600 times a year we need the shaft that carries a belt's drive through the side of a robot wrist to a mitre gear in a grease bath. Distances run outward along the shaft from the point where it would meet the tool's axis: gear hub, bore 12 with keyway, 16 to 36 mm, then a 1 mm shim; ball bearings of 12 mm bore at 37 to 43 and 67 to 73 mm, the inner one taking the gear's thrust; a lip seal for a Ø15 shaft at 62 to 65 mm; a spacer to 77 mm; and a belt pulley, bore 11 with keyway, to 91.5 mm. It turns at up to 5,900 rpm with 1.6 N m at peak and a belt pull of 126 N; keys are 4 × 10 mm.

The seal is the hard part of this brief. At 5,900 rpm its lip rubs at 4.6 m/s on Ø15, and it runs on the shaft itself, whose middle has to hold both bearings apart. The shaft is therefore 42CrMo4, turned, with the track induction-hardened from 58 to 66 mm and ground together with the bearing seats.

The Ø15 middle, 24 mm long, is the shoulder for both bearings. Gear, shim and inner bearing are clamped against it by an M4 screw in one end; pulley, spacer and outer bearing by another. The Ø12 part ends at 76.5 mm, half a millimetre inside the spacer, so the pulley presses on the spacer and not on the shaft's step. Both ends stop short of their hubs for the same reason.

Bearing seats are 12.005 mm, hub seats 0.02 mm under size. Twice the belt's pull bends the outer bearing's seat with about 21 MPa.

The part in CadQuery (millimetres):

```python
"""Mitre shaft."""

import math
import cadquery as cq

RAMP = 1  # length of the cone that leads up to a press fit
SHAFT_GRIP = 0.005
SNUG = 0.02  # play of a shaft in a hub
POINT = 140
CHAMFER = 0.4
SHAFT_SHOULDER = 5
MOTOR_SHAFT = 11
KEYS = {11: (4, 10, 2.5), 12: (4, 10, 2.5)}  # DIN 6885, by shaft: width, length, depth in the shaft
PULLEY_W = 14.5
MITRE_BACK = 36
SIDE_X = 72
WRIST_BEARING = (60, 78, 10)
WRIST_BEARING_X = 60
CARTRIDGE_NOSE = MITRE_BACK + 1
SHAFT_BEARING = (12, 24, 6)  # 6901, sealed, with clearance C3


def key_seat(shaft, shoulder):
    w, length, sunk = KEYS[shaft]
    return (
        cq.Workplane("YZ", origin=(shaft / 2 - sunk, 0, shoulder + 1 + length / 2))
        .slot2D(length, w, 90)
        .extrude(sunk + 0.5)
    )


def end_tap(size=4, pitch=0.7):
    """For the screw and washer that clamp a hub to its shoulder."""
    thread = 2 * size
    depth = thread + math.ceil(2 * pitch)
    r, core = size / 2, (size - pitch) / 2
    tip = core / math.tan(math.radians(POINT / 2))
    return (
        cq.Workplane("XZ")
        .polyline([(0, 0), (r, 0), (r, -thread), (core, -thread), (core, -depth), (0, -depth - tip)])
        .close()
        .revolve(360, (0, 0, 0), (0, 1, 0))
    )


MITRE_FRONT = 16
END_GAP = 0.5  # a shaft ends this far inside its hub, so that the washer clamps the hub
SHAFT_COLLAR = 15
PULLEY_SEAT = (SIDE_X + SHAFT_SHOULDER, SIDE_X + SHAFT_SHOULDER + PULLEY_W - END_GAP)
BEARING_SEAT = SHAFT_BEARING[0] + SHAFT_GRIP
CARTRIDGE_END = WRIST_BEARING_X + WRIST_BEARING[2] + 3
CARTRIDGE_BEARINGS = (CARTRIDGE_NOSE, CARTRIDGE_END - SHAFT_BEARING[2])  # the first takes the gear's thrust; the second floats on a wave spring
MITRE_START = MITRE_FRONT + END_GAP
MITRE_KEY = MITRE_FRONT + 6

hub_r = (SHAFT_BEARING[0] - SNUG) / 2
seat_r = BEARING_SEAT / 2
collar_r = SHAFT_COLLAR / 2
pulley_r = (MOTOR_SHAFT - SNUG) / 2

# half section: r, z
profile = [
    (0, MITRE_START),
    (hub_r - CHAMFER, MITRE_START),
    (hub_r, MITRE_START + CHAMFER),
    (hub_r, CARTRIDGE_NOSE - RAMP),
    (seat_r, CARTRIDGE_NOSE),
    (seat_r, CARTRIDGE_NOSE + SHAFT_BEARING[2]),
    (collar_r - CHAMFER, CARTRIDGE_NOSE + SHAFT_BEARING[2]),
    (collar_r, CARTRIDGE_NOSE + SHAFT_BEARING[2] + CHAMFER),
    (collar_r, CARTRIDGE_BEARINGS[1] - CHAMFER),
    (collar_r - CHAMFER, CARTRIDGE_BEARINGS[1]),
    (seat_r, CARTRIDGE_BEARINGS[1]),
    (seat_r, CARTRIDGE_END),
    (hub_r, CARTRIDGE_END + RAMP),
    (hub_r, PULLEY_SEAT[0] - END_GAP),
    (pulley_r, PULLEY_SEAT[0] - END_GAP),
    (pulley_r, PULLEY_SEAT[1] - CHAMFER),
    (pulley_r - CHAMFER, PULLEY_SEAT[1]),
    (0, PULLEY_SEAT[1]),
]

result = (
    cq.Workplane("XZ")
    .polyline(profile)
    .close()
    .revolve(360, (0, 0, 0), (0, 1, 0))
    .cut(key_seat(SHAFT_BEARING[0], MITRE_KEY))
    .cut(end_tap().rotate((0, 0, 0), (1, 0, 0), 180).translate((0, 0, MITRE_START)))
    .cut(key_seat(MOTOR_SHAFT, PULLEY_SEAT[0]))
    .cut(end_tap().translate((0, 0, PULLEY_SEAT[1])))
)
```
